Each eye of a toy robot is a group of twelve small slots in a black mask, lit from a circuit board behind. This part must make all twelve glow alike, whichever of the red, green and blue LEDs is on.

Datum: the board's front face, at the eye's centre.
- The mask's back lies 9.8 mm from the board.
- A light box on the mask surrounds the part: 16.6 x 12 mm inside with 1.5 mm corners at the mask, widening by 0.6 degrees a side toward the board. It ends 2 mm short of the board.
- The slots stand four wide at 4.3 mm and three high at 3.7 mm; each is 1.3 x 2.4 mm.
- The LEDs stand on the board inside the box and must stay clear.
- The mask is screwed down last and is all that holds the part.
- 200,000 a year; no load but shaking and drops.

Seen directly, an LED would show as one bright dot in the nearest slot. A translucent layer close behind the slots, far from the LEDs, spreads the light. Opal polystyrene does this cheaply and moulds well in thin walls.

The shape is an open cup, turned over the LEDs. Its floor is 0.9 mm thick and lies right behind the mask, so the light has nearly 9 mm in which to spread first. The floor's clear area is 14.6 x 10 mm, and the slots span 14.2 x 9.8, so no slot looks at a wall.

The cup is 9.75 mm deep: its rim stands on the board and the mask closes on it with 0.05 mm to spare. That holds it without a screw or glue. Outside it is 0.1 mm smaller all round than the light box and follows its 0.6-degree taper, which also serves as draft for the injection mould.

The part in CadQuery (millimetres):

```python
"""Eye diffuser. An opal cup over the LEDs of one eye: its floor glows evenly behind all twelve dots. The mask holds its rim on the board"""

from math import radians, tan
import cadquery as cq

DRAFT = 0.6  # taper of the cup's walls, degrees a side
BOARD_T = 1.2
FACE_BOARD_X = 24
MASK_X = 35
LIGHT_BOX, DIFFUSER_T = (8.3, 6, 1.5), 0.9  # half width, half height, corner


def tapered_box(inset, bottom, top):
    """The light box's outline, moved in by inset at the top and widening by the draft toward the bottom."""
    by = (top - bottom) * tan(radians(DRAFT)) - inset
    half_width, half_height, corner = (size + by for size in LIGHT_BOX)
    outline = cq.Sketch().rect(2 * half_width, 2 * half_height).vertices().fillet(corner)
    return (
        cq.Workplane("XY", origin=(0, 0, bottom))
        .placeSketch(outline)
        .extrude(top - bottom, taper=DRAFT)
    )


MASK_DEPTH = MASK_X - FACE_BOARD_X - BOARD_T

cup = tapered_box(0.1, 0, MASK_DEPTH - 0.05).cut(
    tapered_box(0.1 + DIFFUSER_T, -1, MASK_DEPTH - 0.05 - DIFFUSER_T)
)

result = cup
```
